- The fixed end of a hand latch that holds a drone's arm open: a pull stud is anchored in this pin and swings with it.
- Datum: the pin's axis, at mid length.
- Two aluminium lugs carry it in reamed 8 mm holes. The slot between them is 8.4 mm wide, and their outer faces are 23 mm apart.
- The stud is a 6 mm hexagon, square to the pin. Its end face stands 3.5 mm from the datum, and an M4 tip reaches 6 mm further.
- Pull along the stud: 1.3 kN when latched, 1.55 kN as the lever passes dead centre.
- The pin turns through up to 25 degrees in the lugs whenever the arm is folded.
- Wet, with spray chemicals and grit.
- 4,000 a year.

The stud's thread has to pass through the pin just where the pin bends most. Half of 1.55 kN at 7.85 mm, from mid lug to the middle, makes 6.1 N m. The M4 hole leaves a section modulus of about 13 mm³ there, so the stress is some 470 MPa. Soft stainless bar would yield. I turn the pin from 420 and harden and temper it to about 32 HRC, which is strong enough and still suits a thread. It is passivated against the wet.

The diameter is 7.88 mm, so the pin turns freely in its 8 mm holes. At 23 mm long it ends flush with the lugs.

The stud's end comes within 3.5 mm of the axis, inside the pin's radius of 3.94 mm. A flat cut 3 mm from the axis leaves it 0.5 mm of room, and gives the drill and tap a square start.

CAD program (build123d, mm):

```python
"""Long pin."""

from collections import namedtuple
from math import radians, tan
from build123d import *

PIN_D = 8
LONG_PIN_L = 23
PIN_FLAT = 3
SPRING_D = 9
PITCHES = {3: 0.5, 4: 0.7, 5: 0.8, 6: 1, 8: 1.25, 10: 1, 12: 1.5, 24: 1.5}
CUT = Mode.SUBTRACT
UP = (0, 0, 1)
OUT = (1, 0, 0)
IN = (-1, 0, 0)
LEFT = (0, 1, 0)
Bore = namedtuple("Bore", "at along d depth thread thread_depth reamed", defaults=(0, 0, False))


def tapped(at, along, thread, length):
    return Bore(at, along, round(thread - PITCHES[thread], 2), length + 2.5 * PITCHES[thread], thread, length)


def outline(points):
    """A sketch through corners (u, v) or (u, v, radius)."""
    with BuildSketch() as sketch:
        Polygon(*[p[:2] for p in points], align=None)
        for p in points:
            if len(p) > 2 and p[2]:
                fillet(sketch.vertices().sort_by_distance((p[0], p[1], 0))[0], p[2])
    return sketch.sketch


def inset(points, by):
    """The outline with its edges moved inward, all by one distance or each by its own."""
    count = len(points)
    moves = by if isinstance(by, (list, tuple)) else [by] * count
    corners = [Vector(*p[:2]) for p in points]
    hand = 1 if sum(a.cross(b).Z for a, b in zip(corners, corners[1:] + corners[:1])) > 0 else -1
    ways = [(b - a).normalized() for a, b in zip(corners, corners[1:] + corners[:1])]
    moved = []
    for k, corner in enumerate(corners):
        turn = hand * ways[k - 1].cross(ways[k]).Z
        p = corner + (ways[k] * moves[k - 1] - ways[k - 1] * moves[k]) / turn
        radius = max(points[k][2] - min(moves[k - 1], moves[k]) * (1 if turn > 0 else -1), 0.5) if len(points[k]) > 2 and points[k][2] else 0
        moved.append((p.X, p.Y, radius))
    return moved


def box(u0, u1, v0, v1, radius=0):
    return [(u0, v0, radius), (u1, v0, radius), (u1, v1, radius), (u0, v1, radius)]


def across(axis, at):
    """The sketch plane square to an axis: X shows (y, z), Y shows (x, z), Z shows (x, y)."""
    return {"X": Plane.YZ.offset(at), "Y": Plane.XZ.offset(-at), "Z": Plane.XY.offset(at)}[axis]


def lofted(axis, sections, mode=Mode.ADD):
    return loft([across(axis, at) * outline(points) for at, points in sections], ruled=True, mode=mode)


def prism(axis, points, start, end, draft=0, mode=Mode.ADD):
    """An extrusion along an axis; with draft it narrows toward its end."""
    if draft:
        return lofted(axis, [(start, points), (end, inset(points, abs(end - start) * tan(radians(draft))))], mode)
    return extrude(across(axis, start) * outline(points), end - start, dir={"X": OUT, "Y": LEFT, "Z": UP}[axis], mode=mode)


def turned(points, at=(0, 0, 0), along=UP, mode=Mode.ADD):
    """A body of revolution through corners (radius, height)."""
    axes = Plane(at, z_dir=along)
    return revolve(Plane(at, x_dir=axes.x_dir, z_dir=-axes.y_dir) * outline(points), Axis(at, along), mode=mode)


def drill(holes):
    """Holes with the drill's point; threads stand at their major diameter."""
    for h in holes:
        mouth = [(h.thread / 2, -0.5), (h.thread / 2, h.thread_depth), (h.d / 2, h.thread_depth)] if h.thread else [(h.d / 2, -0.5)]
        turned([(0, -0.5), *mouth, (h.d / 2, h.depth), (0, h.depth + 0.3 * h.d)], h.at, h.along, CUT)


PIN_FLAT_W, LATCH_PLAY = SPRING_D + 0.6, 0.12
LONG_PIN_HOLE = tapped((PIN_FLAT, 0, 0), IN, 4, 9)
length = LONG_PIN_L
sides = (1,)
hole = LONG_PIN_HOLE

r = (PIN_D - LATCH_PLAY) / 2
with BuildPart() as pin:
    turned([(0, -length / 2), (r - 0.4, -length / 2), (r, 0.4 - length / 2), (r, length / 2 - 0.4), (r - 0.4, length / 2), (0, length / 2)])
    for side in sides:
        prism("X", box(-PIN_D, PIN_D, -PIN_FLAT_W / 2, PIN_FLAT_W / 2), side * PIN_FLAT, side * PIN_D, mode=CUT)
    drill([hole])

result = pin.part
```
